One of these sits on each end of a small motor's stator stack and keeps nine coils away from iron, rotor and casting. Datum: the stack's end face and the axis, z away from the stack.

The stack has a 33 mm bore and nine teeth 5.5 mm wide, the first at 70°. Its slots end at radius 25, and 1.7 mm holes lie at radius 24.8, at 70, 110 and 270°. Slot liners of 0.25 mm paper stand 1.5 mm out of the slots. The coils, 17 turns of 1.0 mm wire, are needle-wound over this part under tension and then soaked in epoxy.

The rotor is 32 mm in diameter. The casting round the winding narrows from radius 26.4 to 25.95. At the rear end, a ring-shaped circuit board of 51.2 mm must rest at z = 8.5 and fit one way only. It is 1.6 mm thick, and its rim has three notches 3.3 mm wide, cut in to radius 24.3, at 70, 110 and 270°. The winding may reach 110 °C. 10,000 a year, one shape for both ends.

Thin walls, rounded saddles and 10,000 pieces a year point to injection moulding. PA6-GF30 stays stiff under the wire's tension and at 110 °C.

The base is a 1.5 mm plate with windows for the slots. The liners run through it, which gives 1.5 mm of creepage to the iron. Over each tooth a 1 mm saddle with 0.9 mm edge radii lets the wire bend without a sharp corner. Guards 6 mm high start at radius 16.85, 0.85 mm clear of the rotor, and keep the coils off it. Backings 8.5 mm high hold them off the casting and carry the board.

Three pegs and three lugs stand at 70, 110 and 270°. The uneven spacing lets insulator and board fit one way only. The gate is on a flat 25.4 mm from the axis, behind one tooth, so its vestige stays clear of the casting.

The part in build123d (millimetres):

```python
"""End insulator."""

from math import cos, radians, sin, tan
from build123d import *

TEETH, BORE_D, TOOTH_W, TOOTH_ROOT, SLOT_MOUTH, TIP_BACK = 9, 33, 5.5, 17.9, 2.4, 17.4
SLOT_BOTTOM, SLOT_END, SLOT_R = 24.2, 25, 0.5  # along the tooth, and along the slot
INSULATOR_T, INSULATOR_R, INSULATOR_H, GUARD_H = 1.5, 26, 8.5, 6  # the liners run through its plate: 1.5 of creepage
SADDLE_H, SADDLE_R, BACKING_W, BACKING_R = 1, 0.9, 11, 25.7
GATE_ANGLE, GATE_FLAT = 30, 25.4  # a flat behind one tooth keeps the gate's vestige off the casting
KEY_ANGLES, PEG_R, PEG_D, PEG_L = (70, 110, 270), 24.8, 1.5, 2.5  # uneven, so that insulator and circuit board fit one way only
LUG_R = 24.45
LUG_W = 3
LUG_H = 2
UP = (Align.CENTER, Align.CENTER, Align.MIN)


def polar(r, angle):
    return r * cos(radians(angle)), r * sin(radians(angle))


def turned(point, angle):
    c, s = polar(1, angle)
    return point[0] * c - point[1] * s, point[0] * s + point[1] * c


def slope(length, angle):
    return length * tan(radians(angle))


PEGS = [polar(PEG_R, a) for a in KEY_ANGLES]
TOOTH_ANGLES = [90 - 360 / TEETH * (k + 0.5) for k in range(TEETH)]
SLOT_ANGLES = [90 - 360 / TEETH * k for k in range(TEETH)]


def anticlockwise(points):
    area = sum(a[0] * b[1] - a[1] * b[0] for a, b in zip(points, [*points[1:], points[0]]))
    return list(points if area > 0 else points[::-1])


def outline(points, plane=Plane.XY):
    """A polygon; a third number rounds that corner."""
    with BuildSketch(plane) as sketch:
        Polygon(*[p[:2] for p in anticlockwise(points)], align=None)
        for x, y, radius in (p for p in points if len(p) > 2):
            fillet(sketch.vertices().sort_by_distance((x, y, 0))[0], radius)
    return sketch.sketch


def from_front(z, points):
    return Locations(*[Pos(x, y, z) * Rot(180, 0, 0) for x, y in points])


def pin(d, length, draft, mode=Mode.ADD):
    """A drafted boss or cored hole, rising from the current locations."""
    Cone(d / 2, d / 2 - slope(length, draft), length, align=UP, mode=mode)


def slot_points(inset=0.0, lined=False):
    """One slot about +x, from inside the bore; inset moves its walls in. A lined slot closes square to the teeth."""
    half, radius = 180 / TEETH, SLOT_R - inset
    (c, s), root, bottom, end = polar(1, half), TOOTH_ROOT + inset, SLOT_BOTTOM - inset, SLOT_END - inset
    flank = [turned((u, TOOTH_W / 2 + inset), -half) for u in (root, bottom)]
    tip = (root - SLOT_MOUTH / 2 * s) / c if lined else TIP_BACK
    side = [(BORE_D / 2 - 1.5, -SLOT_MOUTH / 2), (tip, -SLOT_MOUTH / 2), *[(*p, radius) for p in flank], (end, (end * c - bottom) / s, radius)]
    return [*side, *[(p[0], -p[1], *p[2:]) for p in side[::-1]]]


window, top, half = outline(slot_points(lined=True)), Plane.XY.offset(INSULATOR_T), TOOTH_W / 2
with BuildPart() as saddle:  # the wire bends over its round edges
    crest = INSULATOR_T + SADDLE_H
    extrude(outline([(-half, 0), (half, 0), (half, crest, SADDLE_R), (-half, crest, SADDLE_R)], Plane.YZ.offset(TOOTH_ROOT - 0.3)), SLOT_BOTTOM - TOOTH_ROOT + 0.6)
with BuildPart() as backings:  # they keep the coils off the casting, and carry the circuit board
    with BuildSketch(top):
        with PolarLocations(SLOT_BOTTOM, TEETH, TOOTH_ANGLES[0]):
            Rectangle(2, BACKING_W, align=(Align.MIN, Align.CENTER))
    extrude(amount=INSULATOR_H - INSULATOR_T, taper=0.75)
    with BuildSketch(Plane.XY.offset(INSULATOR_H)):  # three lugs centre and clock it
        with Locations(*[Rot(0, 0, a) * Pos(LUG_R, 0) for a in KEY_ANGLES]):
            Rectangle(2, LUG_W, align=(Align.MIN, Align.CENTER))
    extrude(amount=LUG_H, taper=2)
    pin(2 * BACKING_R, INSULATOR_H + LUG_H, 0.75, Mode.INTERSECT)
with BuildPart() as insulator:
    with BuildSketch():
        Circle(INSULATOR_R)
        Circle(BORE_D / 2 + 0.3, mode=Mode.SUBTRACT)
        with PolarLocations(0, TEETH, SLOT_ANGLES[0]):
            add(window, mode=Mode.SUBTRACT)
    extrude(amount=INSULATOR_T)
    add(backings.part)
    with BuildSketch():
        with Locations(Rot(0, 0, GATE_ANGLE) * Pos(GATE_FLAT, 0)):
            Rectangle(2, 2 * BACKING_W, align=(Align.MIN, Align.CENTER))
    extrude(amount=INSULATOR_H, taper=-0.75, mode=Mode.SUBTRACT)
    # The guards keep the coils off the rotor
    with BuildSketch(top):
        with PolarLocations(TOOTH_ROOT - 0.55, TEETH, TOOTH_ANGLES[0]):
            Rectangle(1, 9)
    extrude(amount=GUARD_H - INSULATOR_T, taper=0.75)
    with PolarLocations(0, TEETH, TOOTH_ANGLES[0]):
        add(saddle.part)
    with from_front(0, PEGS):
        pin(PEG_D, PEG_L, 1.5)

result = insulator.part
```
